A satellite receiver, a 42 mm puck weighing 30 g with an adhesive base, needs a level seat under a drone's plastic cover. The seat must also serve as the receiver's electrical ground plane.

It stands on two threaded M3 posts, 116 mm apart across the aircraft, with the puck midway between them. At one of its two places a flight controller lies below, its top only 4 mm under the tops of the posts, so nothing may hang down. The cover's crown is about 20 mm above the post tops at the sides. The compass inside the puck rules out magnetic metal. The space is dry, and the load is vibration only. Two per aircraft, 80 a year.

A ground plane has to be metal, and the compass wants it non-magnetic, so it is aluminium: 1.5 mm 6061-T6, laser-cut and tumbled. The space is dry, so I leave it bare.

It stays flat. A folded edge would use up the 4 mm over the controller, and a 30 g puck doesn't call for one.

In the middle the plate is 48 mm long fore and aft, 3 mm more than the puck on each side, so the adhesive base is fully supported. From there it narrows toward each post, where it only has to surround a screw. The ends have 6 mm corner radii, and at least 4.3 mm of metal is left round each 3.4 mm hole. Overall it is 128 mm across. It is symmetrical both ways, so it can't be fitted wrongly.

The part in CadQuery (millimetres):

```python
"""GNSS plate. The receiver's ground plane."""

import cadquery as cq

CLEAR = {3: 3.4, 4: 4.5, 5: 5.5, 6: 6.6}  # clearance holes
GNSS_D = 42
GNSS_POST_Y = 58
GNSS_PLATE_T = 1.5


def whole(half):
    """A plan outline from its left half."""
    return half + [(x, -y) for x, y in half[::-1]]


r = GNSS_D / 2 + 3
plate = (
    cq.Workplane("XY")
    .polyline(whole([(-r, r / 2), (-6, GNSS_POST_Y + 6), (6, GNSS_POST_Y + 6), (r, r / 2)]))
    .close()
    .extrude(GNSS_PLATE_T)
    .edges("|Z and (<X or >X)")
    .fillet(20)
    .edges("|Z and (<Y or >Y)")
    .fillet(6)
    .faces(">Z")
    .workplane(origin=(0, 0, GNSS_PLATE_T))
    .pushPoints([(0, -GNSS_POST_Y), (0, GNSS_POST_Y)])
    .hole(CLEAR[3])
)

result = plate
```
